Near the end of its stroke, a piston in an air cylinder has to close off its own exhaust so that trapped air slows it. This part, fixed to the end cap, does the closing. Distances count from the cap's inner face toward the piston.

- Seat in the cap: a reamed 8 mm hole, 9 mm deep, on the bore axis.
- A rubber disc, 8 mm bore and 2 mm thick, lies on the cap's face and must be kept there.
- The piston stops against that disc. It has a 10.5 mm mouth, then a lip seal of 6.5 mm free bore made to run on 7 mm, then a bore that narrows from 8.8 to 8.3 mm, with its floor at 36 mm. Two lands, 5.8 mm apart, stand on that floor and reach up to 31 mm.
- With the piston stopped, the lip is at 5.5 mm. It must seal over about the last 20 mm.
- Nearly all the supply air, at up to 7.6 bar, flows through this part.
- Speed up to 2 m/s; 2,000 a year.

A plain tube does it, turned from 6061-T6 bar: 7 mm outside for the lip and 5 mm inside for the air.

It stands 27 mm out of the cap. The full diameter ends at 25 mm, so the lip seals over 25 - 5.5 = 19.5 mm, and the end stays 31 - 27 = 4 mm clear of the lands on the piston's floor. The last 2 mm taper to 6 mm. That is smaller than the lip's free bore of 6.5 mm, so the seal slides on without meeting an edge.

The seat is 8.04 mm in diameter, a 0.04 mm press in the reamed hole, with a tapered start. It continues through the rubber disc to a 9.5 mm collar, 0.8 mm thick, that holds the disc on the cap. The collar fits inside the piston's 10.5 mm mouth, so the piston lands on rubber and never on the collar.

The part in CadQuery (millimetres):

```python
"""Cushion spigot. z = 0 is the cap's inner face; z points toward the piston."""

import cadquery as cq

LEAD = 0.3  # the seat's tapered start is smaller by this much in radius
SPIGOT_SEAT_D, SPIGOT_PRESS, SPIGOT_SEAT = 8, 0.04, 9
SPIGOT_D, SPIGOT_BORE, SPIGOT_OUT = 7, 5, 27  # cushions the last 20 mm
SPIGOT_NOSE, SPIGOT_TAPER = 2, 0.5
BUMPER = 2
COLLAR_D = 9.5
COLLAR = 0.8

r, seat, collar, inside = (d / 2 for d in (SPIGOT_D, SPIGOT_SEAT_D + SPIGOT_PRESS, COLLAR_D, SPIGOT_BORE))
profile = [(inside, -SPIGOT_SEAT), (seat - LEAD, -SPIGOT_SEAT), (seat, 1 - SPIGOT_SEAT), (seat, BUMPER), (collar, BUMPER), (collar, BUMPER + COLLAR),
           (r, BUMPER + COLLAR), (r, SPIGOT_OUT - SPIGOT_NOSE), (r - SPIGOT_TAPER, SPIGOT_OUT), (inside, SPIGOT_OUT)]
spigot = cq.Workplane("XZ").polyline(profile).close().revolve(360, (0, 0, 0), (0, 1, 0))

result = spigot
```
